Please design the top deck of an indoor research robot: it ties three posts together and steadies a turning column. Build rate is 25 a year, one each.

Take the centre of its underside as datum, angles anticlockwise from x.

- Posts: 25 mm round, M8 threads in their tops, on a 272 mm radius at 75, 195 and 315 degrees.
- Column bearing housing, below: a 104 mm pilot rises 2 mm into the deck. Four M6 threads lie on a 120 mm circle, first at 45 degrees.
- A 100 mm flange on the column turns inside the deck's opening. The arm on it sweeps out to 176 mm radius, its underside 12 mm above datum.
- Emergency stop button: 22 mm body at radius 270 mm, 130 degrees. It clamps 5 mm of panel with a nut 29 mm across and 5 mm thick.

People lean on the deck with 200 N. It must stay inside the body's 345 mm radius.

The arm passes 12 mm above the posts' tops, so a 10 mm plate leaves 2 mm under it. That rules out any raised screw head in its sweep, and the four M6 screws are countersunk. So are the three M8 at the posts.

The plate is 6061, laser-cut, then drilled and countersunk in a jig. The radius of 295 mm leaves 14 mm of metal outside the post countersinks and stays well inside the body.

The central opening is 104.5 mm. It centres the housing's 104 mm pilot and leaves just over 2 mm round the turning flange.

The stop button cannot clamp 10 mm. A 36 mm recess, milled 5 mm deep from below, leaves the 5 mm panel that it needs. The nut lies wholly inside the recess, with 3.5 mm all round for a tool. Anodising protects the top from hands.

The model, in FreeCAD:

```python
"""Deck."""

import math
import FreeCAD as App
import Part
from FreeCAD import Vector

DECK_T = 10
DECK_R = 295
POST_R = 272
POST_AT = (315, 75, 195)
DECK_STOP, STOP_D, STOP_PANEL_T = (270, 130), 22, 5  # radius and bearing of the stop button
BEARING_CUP_PILOT, BEARING_CUP_PCD = 104, 120
UP = Vector(0, 0, 1)
DOWN = Vector(0, 0, -1)


def polar(r, degrees):
    return r * math.cos(math.radians(degrees)), r * math.sin(math.radians(degrees))


def on(spots, z=0):
    return [Vector(x, y, z) for x, y in spots]


def circle_of(count, pcd, z=0, first=0):
    return on([polar(pcd / 2, first + 360 * k / count) for k in range(count)], z)


POSTS = on([polar(POST_R, a) for a in POST_AT], DECK_T)
CUP_BOLTS = circle_of(4, BEARING_CUP_PCD, DECK_T, first=45)
CLEAR = {3: 3.4, 4: 4.5, 5: 5.5, 6: 6.6, 8: 9}


def drill(piece, d, places, depth, sink=0, out=UP):
    """Equal holes. Each place is a mouth, with out pointing out of the metal."""
    for place in places:
        piece = piece.cut(Part.makeCylinder(d / 2, depth, place, -out))
        if sink:
            piece = piece.cut(Part.makeCone(sink / 2, d / 2, (sink - d) / 2, place, -out))
    return piece


piece = Part.makeCylinder(DECK_R, DECK_T)
piece = piece.cut(Part.makeCylinder(BEARING_CUP_PILOT / 2 + 0.25, DECK_T))

piece = drill(piece, CLEAR[8], POSTS, DECK_T, sink=18)
piece = drill(piece, CLEAR[6], CUP_BOLTS, DECK_T, sink=13.5)
piece = drill(piece, STOP_D + 0.5, on([polar(*DECK_STOP)], DECK_T), DECK_T)
piece = drill(piece, 36, on([polar(*DECK_STOP)]), DECK_T - STOP_PANEL_T, out=DOWN)  # for the button's nut

result = piece
Part.show(result)
```
